This is the tub that holds the goods in a hotel robot. Heights count from the steel floor plate under it, positions from the robot's axis; the front is -y.

- Goods: 10 kg, including a box 200 wide, 220 deep and 240 high, put in from the front.
- A curved door turns round the tub, with its inner face at a radius of 172 mm. Open, it leaves about 113 mm free on the right of the middle.
- Frame uprights stand at both sides, with their inner faces at x = ±133.
- The plate above lies at 301.
- The door's guide lies on the floor plate, 9 mm high, inward to a radius of 168 mm. Its screw lugs reach in to 153 mm and up to 5 mm.
- M3 threads in the plate at (±80, ±70), and a free 7.5 mm hole in the middle.
- Spilled drinks must stay in the tub.
- The robot drives up and down ramps of 10 degrees.
- 1,500 a year.

The door asks for a round tub and the uprights for a narrow one, so it is a circle of 169 mm radius with two flats, 262 mm apart. That leaves 3 mm to the door and 2 mm to the uprights. Both sizes hold at the top; the walls draw in by 1 degree toward the floor.

The underside lies at 10 mm, above the guide and its screws. Four cups reach down to the plate and take the screws. A fifth foot stands in the middle and halves the 213 mm diagonal that the 3 mm floor would span under the 10 kg.

The mouth is 226 mm wide, as much as the open door leaves. Its sill stands 30 mm above the tub's floor, to hold back a spilled drink on a 10 degree ramp with the front downhill. There the drink gathers in a wedge 30 / tan 10° = 170 mm long, which holds over a third of a litre. Behind a 10 mm sill the wedge would be only 57 mm long, and barely 0.04 litres would stay in. The box passes over the sill at 43 + 240 = 283 mm, still under the plate at 301. The four screw heads cover their holes but don't seal them, and a drink would leak through the floor. So each screw has a nylon sealing washer, 3 x 7 x 0.5 mm, under its head; the 9 mm cups have room for it. An M3 x 6 screw then still has 6 - 3 - 0.5 = 2.5 mm of thread in the plate. A spill is still to be tested.

One ABS moulding does all this, with a slide for the mouth. The sprue meets the middle foot, where its stub disappears in the plate's hole.

The part in build123d (millimetres):

```python
"""Liner. Heights count from the ground under the robot: the top of the floor plate lies at 543 (BAY_TOP)."""

import math
from build123d import *

WALL = 3
DRAFT = 1
CUP_BORE, CUP_WALL = 9, 2.2  # sunk screw cups
CLEAR = {2: 2.4, 3: 3.4, 4: 4.5, 5: 5.5, 6: 6.6, 8: 9, 10: 10.5}  # clearance holes, ISO 273
PLATE_T = 3
BAY_Z = 540
BAY_TOP = BAY_Z + PLATE_T
LINER_R, LINER_W, LINER_LOW, LINER_TOP, LINER_CORNER, LINER_EDGE, LINER_SILL, LINER_MOUTH = 169, 262, 553, 840, 20, 7, 586, 226  # the sill holds back a spilled drink on a 10 degree ramp
LINER_CUPS = [(x, y) for x in (-80, 80) for y in (-70, 70)]  # each screw has a nylon sealing washer under its head
FAR = 600  # beyond the product, for cutting bodies


def tan(angle):
    return math.tan(math.radians(angle))


def polar(r, angle, z=0):
    """A point at an angle from the front toward +x."""
    return Vector(r * math.sin(math.radians(angle)), -r * math.cos(math.radians(angle)), z)


def meridian(angle):
    """The upright plane through the robot's axis at that angle: x outward, y up."""
    return Plane((0, 0, 0), polar(1, angle), polar(1, angle - 90))


def ring(profile, start=-180, end=180):
    """A profile of (radius, height) points, revolved between two angles. A third number rounds that corner."""
    with BuildPart() as part:
        with BuildSketch(meridian(start)) as section:
            Polygon(*[point[:2] for point in profile], align=None)
            for r, z, radius in [point for point in profile if len(point) == 3]:
                fillet(section.vertices().sort_by_distance((r, z, 0))[0], radius)
        revolve(axis=Axis.Z, revolution_arc=end - start)
    return part.part


def cup(x, y, seat, mouth, wall=CUP_WALL):
    """A sunk screw cup that bears at the height seat and opens at mouth. With a thinner wall: its bore."""
    way = 1 if mouth > seat else -1
    floor = seat + way * WALL * (1 - wall / CUP_WALL)
    radius = lambda z: CUP_BORE / 2 + wall + (abs(z - seat) - WALL) * tan(DRAFT)
    return Pos(x, y) * ring([(0, floor), (radius(floor), floor), (radius(mouth), mouth), (0, mouth)])


def add_cups(places, seat, mouth, hole=CLEAR[3]):
    """Screw cups on the piece that is being built."""
    add([cup(x, y, seat, mouth) for x, y in places])
    add([cup(x, y, seat, mouth, 0) for x, y in places], mode=Mode.SUBTRACT)
    add([Pos(x, y, seat) * Solid.make_cylinder(hole / 2, 4 * WALL, Plane.XY.offset(-2 * WALL)) for x, y in places], mode=Mode.SUBTRACT)


def add_feet(places, seat, mouth):
    """Cups without a hole on the piece that is being built."""
    add([cup(x, y, seat, mouth) for x, y in places])
    add([cup(x, y, seat, mouth, 0) for x, y in places], mode=Mode.SUBTRACT)


def liner_form(depth=0):
    """The tub of the cargo bay, a round with two flats, that deep under its outside."""
    with BuildPart() as form:
        for z in (LINER_LOW + depth, LINER_TOP + depth):
            less = depth + (LINER_TOP - z) * tan(DRAFT)
            with BuildSketch(Plane.XY.offset(z)) as plan:
                Circle(LINER_R - less)
                Rectangle(LINER_W - 2 * less, FAR, mode=Mode.INTERSECT)
                fillet([v for v in plan.vertices() if abs(v.Y) > 1], LINER_CORNER - less)
        loft(ruled=True)
        fillet(form.faces().sort_by(Axis.Z)[0].edges(), LINER_EDGE - depth)
    return form.part


with BuildPart() as liner:
    add(liner_form())
    add(liner_form(WALL), mode=Mode.SUBTRACT)
    with BuildSketch(Plane.XZ) as mouth:
        wide = LINER_MOUTH / 2 + (LINER_TOP - LINER_SILL) * tan(DRAFT)
        Polygon((-LINER_MOUTH / 2, LINER_SILL), (LINER_MOUTH / 2, LINER_SILL), (wide, LINER_TOP + 1), (-wide, LINER_TOP + 1), align=None)
        fillet(mouth.vertices().group_by(Axis.Y)[0], LINER_CORNER)
    extrude(amount=FAR, mode=Mode.SUBTRACT)
    add_cups(LINER_CUPS, BAY_TOP, LINER_LOW + WALL)
    add_feet([(0, 0)], BAY_TOP, LINER_LOW + WALL)

result = liner.part
```
